- Closes the front of a bay in the left reaction mass, a floating steel bar. Nothing dropped while work is loaded should fall in ahead of the motor's magnets.
- Datum: the bar's inner top edge at mid length; x outward to the left, y forward, z up.
- Bay: outer wall at x 108, front wall at y 667, the corner between them of radius 6. It is open on the inner side.
- The magnet track's flat top lies at z -15, and its front end at y 627.
- Five M6 screws pass through the track into the bar, at x 91, y 85.5 to 541.5, pitch 114. Their threads start at z -63 and are 16 deep.
- Nothing may stand above z 0, where a tool head may pass.
- The bar recoils by ±55 at up to 3 m/s². Weight is welcome, since it slows the recoil.
- Clean room, no oil. 12 a year.

The cover lies flat on the track and shares its five screws, so the bar needs no extra threads. At 15 mm thick it ends flush with the bar's top, and counterbores 6.5 mm deep sink the heads.

It runs from y 72, just behind the last screw, to y 665. That bridges the 40 mm hole between the track's end and the bay's front wall. It keeps 2 mm from the front and outer walls, so it drops in without fitting. A square corner would come within 0.4 mm of the bay's rounded one, so that corner is cut off by 4 mm.

The forces are small: 3 m/s² on its own mass is about 22 N. Material is chosen for weight. In mild steel it weighs 593 x 106 x 15 mm³ x 7.85 g/cm³ = 7.4 kg, all of which recoils usefully; aluminium would give 2.5 kg.

It is milled from plate held in a row of vises, and blackened.

The model, in build123d:

```python
"""Track cover left. z = 0 is its underside, at the brief's z -15; x points inward and y backward, both against the brief's."""

from build123d import *

RIGHT, BACK, UP = Vector(1, 0, 0), Vector(0, 1, 0), Vector(0, 0, 1)
DOWN = -UP
CLEAR = {2: 2.4, 3: 3.4, 4: 4.5, 5: 5.5, 6: 6.6, 8: 9, 10: 11, 12: 13.5}
COUNTERBORE = {2: 4.4, 3: 6, 4: 8, 5: 9.5, 6: 11, 8: 14, 10: 18, 12: 20}
COVER_Y, COVER_W, COVER_T = (-665, -72), 106, 15
Y_POLE = 28.5
Y_POLES = 22
Y_YOKE_L = Y_POLE * Y_POLES
Y_TRACK_X = 2
Y_SCREW_X = 89
Y_MOUNTS = [4 * Y_POLE * (k - 2) for k in range(5)]
FOOTED = (Align.CENTER, Align.CENTER, Align.MIN)


def facing(at, way, x=None):
    """The place at a point whose z axis points along way."""
    return Location(Plane(origin=Vector(at), z_dir=way, x_dir=x))


def section_plane(axis, at):
    return {"X": Plane.YZ.offset(at), "Y": Plane.XZ.offset(-at), "Z": Plane.XY.offset(at)}[axis]


def push(sketch, axis, span, mode):
    extrude(sketch, amount=max(span) - min(span), dir={"X": RIGHT, "Y": BACK, "Z": UP}[axis], mode=mode)


def prism(outline, axis, span, mode=Mode.ADD):
    """An outline in the other two axes, extruded along this one."""
    with BuildSketch(section_plane(axis, min(span))) as section:
        Polygon(*outline, align=None)
    push(section.sketch, axis, span, mode)


def bosses(points, way, d, length, mode=Mode.ADD):
    with Locations(*[facing(point, way) for point in points]):
        Cylinder(d / 2, length, align=FOOTED, mode=mode)


def holes(points, way, d, depth):
    bosses(points, way, d, depth, Mode.SUBTRACT)


def counterbored(points, way, m, seat, depth):
    holes(points, way, COUNTERBORE[m], seat)
    holes(points, way, CLEAR[m], depth)


side = -1

(front, rear), w = COVER_Y, side * COVER_W
with BuildPart() as cover:
    prism([(0, front), (w - side * 4, front), (w, front + 4), (w, rear), (0, rear)], "Z", (0, COVER_T))
    counterbored([(side * (Y_TRACK_X + Y_SCREW_X), y - Y_YOKE_L / 2, COVER_T) for y in Y_MOUNTS], DOWN, 6, 6.5, COVER_T)

result = cover.part
```
